The bristle roller of a robot vacuum is an extruded ABS tube. This part closes its free end and holds the steel pin on which that end turns. Distances in mm from the tube's end, outward positive.

- Tube: 24 outside, with a square bore of 12. Four slots in its outside hold rubber and bristle strips, which must not slide out.
- Pin: 3 in diameter, 16 long, from −6 to +10. Its bearing lies from +4 to +10.
- A felt washer, 14 across and 1.5 thick, lies on this part's outer face. The bearing's housing starts at +4.
- 1,250 rpm, with hair and grit about.
- Worst load: half the robot's weight, 13 N, at the bearing, if it grounds on the roller.
- 60,000 a year.

The pin overhangs, so the plug has to resist tilt more than plain load. The 13 N acts 9 mm from the middle of the pin's seat. Over a seat 8 long and 3 wide that makes 13/24 + 6 × 117/(3 × 8²) = 4.2 MPa at its edge, easy for moulded PA6. The bore is 2.96 for a press fit and blind at −6, so the pin comes to rest at the right depth.

A square spigot, 11.92 across and 7 deep, turns with the tube and leaves room for adhesive. It is hollow: walls of 1.8 stand round a central post of 5.8, because a solid block would sink.

The flange is 28 across, wider than the tube, and so closes the ends of all four slots. At 2 mm thick it leaves 0.5 between the felt and the bearing's housing.

CAD program (CadQuery, mm):

```python
"""Idle plug."""

import cadquery as cq

THIN = 2
DRAFT, LEAN = 1, 0.6  # degrees: low walls, tall walls and posts
LEAD = 0.3  # chamfer at the mouth of a bore
CORE_D = 24
CORE_BORE = 12


def rounded_square(side):
    return cq.Sketch().rect(side, side).vertices().fillet(1)


def roller_plug():
    """Flange and square spigot; z = 0 is the core's end."""
    half = CORE_BORE / 2 - 0.04
    flange = cq.Workplane("XY").circle(CORE_D / 2 + 2).extrude(THIN)
    spigot = cq.Workplane("XY").placeSketch(rounded_square(2 * half)).extrude(-7, taper=LEAN)
    pocket = (
        cq.Workplane("XY", origin=(0, 0, -7))
        .placeSketch(rounded_square(2 * (half - 1.8)))
        .extrude(7, taper=DRAFT)
    )
    return flange.union(spigot).cut(pocket)


post = cq.Workplane("XY").circle(5.8 / 2).extrude(-7, taper=DRAFT)

plug = (
    roller_plug()
    .union(post)
    .faces(">Z")
    .workplane(origin=(0, 0, THIN))
    .hole(2.96, THIN + 6)
    .faces(">Z")
    .edges(cq.selectors.RadiusNthSelector(0))
    .chamfer(LEAD)
)

result = plug
```
